Keep a 450 g battery pack in place in a robot car that students turn over, carry and sometimes drop. Zero is the top of the floor plate, under the pack's centre.

The pack is 75 (x) by 64 (y) by 43 high. It stands on a hatch 2 mm below zero, and comes out downwards when the hatch is off. A foam pad of 60 x 20 x 6 sits on top of it and should be squeezed by 2. The pack's plug, 10.2 wide and 5.2 high, leaves one y side 8.5 above the pack's bottom. Someone will put the pack in upside down one day, and the plug must not be loaded then. M3 screws come up through the floor plate at x = ±47, y = 0. A cable runs along x = 61, and nothing may rise above 50. Make 1,500 a year.

The pack leaves downwards, so the clamp stays put and only has to stop it moving up and sideways. A 24 mm wide hat goes over it in x, and a 14 mm tab turns down over each y side. It is one cross-shaped blank of 1.5 mm DC01, laser-cut and folded.

Inside, the hat is 77 mm wide and the tabs 66 apart, 1 mm clear of the pack all round. The top's underside is 45 above the floor plate. The pack reaches 41, and the 4 mm left squeezes the pad by 2. The outside top at 46.5 stays within the limit.

An upside-down pack brings its plug to 32.5 mm, exactly where the tabs end. Each tab therefore has a slot 14 wide and 6 deep, which clears the plug. The feet reach x = 54 and hold M3 clinch nuts, since the screws come from below.

The model, in CadQuery:

```python
"""Battery clamp. A hat across the pack, with a tab over each of its other two sides. Their slots clear the plug of a pack that lies upside down."""

import cadquery as cq

SHEET, PLATE = 1.5, 2.0  # the clamp; the floor plate. Inside bend radii equal the thickness
CLINCH_HOLE = 4.2
BATTERY = (75, 64, 43)
TAB_SLOT = (14, 6)
PAD = (60, 20, 6)
PAD_SQUEEZE = 2
CLAMP_W, CLAMP_X, CLAMP_FOOT, CLAMP_TAB, CLAMP_PLAY = 24, 47, 54, 14, 1


def folded(corners, thickness):
    """Section of a bent sheet: the corners of one face, with the metal on their left."""
    points = [cq.Vector(*c) for c in corners]
    ways = [(b - a).normalized() for a, b in zip(points, points[1:])]
    lefts = [cq.Vector(-w.y, w.x) for w in ways]
    mitres = [lefts[0], *((a + b) * (1 / (1 + a.dot(b))) for a, b in zip(lefts, lefts[1:])), lefts[-1]]
    others = [p + m * thickness for p, m in zip(points, mitres)]
    section = cq.Sketch().polygon([*points, *reversed(others), points[0]])
    for a, b, here, other in zip(ways, ways[1:], points[1:], others[1:]):
        outside, inside = (here, other) if a.cross(b).z > 0 else (other, here)
        for corner, radius in ((outside, 2 * thickness), (inside, thickness)):
            nearest = cq.selectors.NearestToPointSelector(corner.toTuple())
            section = section.reset().vertices(nearest).fillet(radius)
    return section.reset()


CLAMP_H = BATTERY[2] - PLATE + PAD[2] - PAD_SQUEEZE

x, y, top = BATTERY[0] / 2 + CLAMP_PLAY + SHEET, BATTERY[1] / 2 + CLAMP_PLAY + SHEET, CLAMP_H + SHEET

hat = [(CLAMP_FOOT, SHEET), (x, SHEET), (x, top), (-x, top), (-x, SHEET), (-CLAMP_FOOT, SHEET)]
tabs = [(y, top - CLAMP_TAB), (y, top), (-y, top), (-y, top - CLAMP_TAB)]

slots = (
    cq.Workplane("XY")
    .box(TAB_SLOT[0], 2 * y, 2 * TAB_SLOT[1])
    .edges("|Y")
    .fillet(1.5)
    .translate((0, 0, top - CLAMP_TAB))
)
holes = (
    cq.Workplane("XY")
    .pushPoints([(CLAMP_X, 0), (-CLAMP_X, 0)])
    .circle(CLINCH_HOLE / 2)
    .extrude(SHEET)
)

clamp = (
    cq.Workplane("XZ")
    .placeSketch(folded(hat, SHEET))
    .extrude(CLAMP_W / 2, both=True)
    .union(cq.Workplane("YZ").placeSketch(folded(tabs, SHEET)).extrude(CLAMP_W / 2, both=True))
    .cut(slots)
    .cut(holes)
)

result = clamp
```
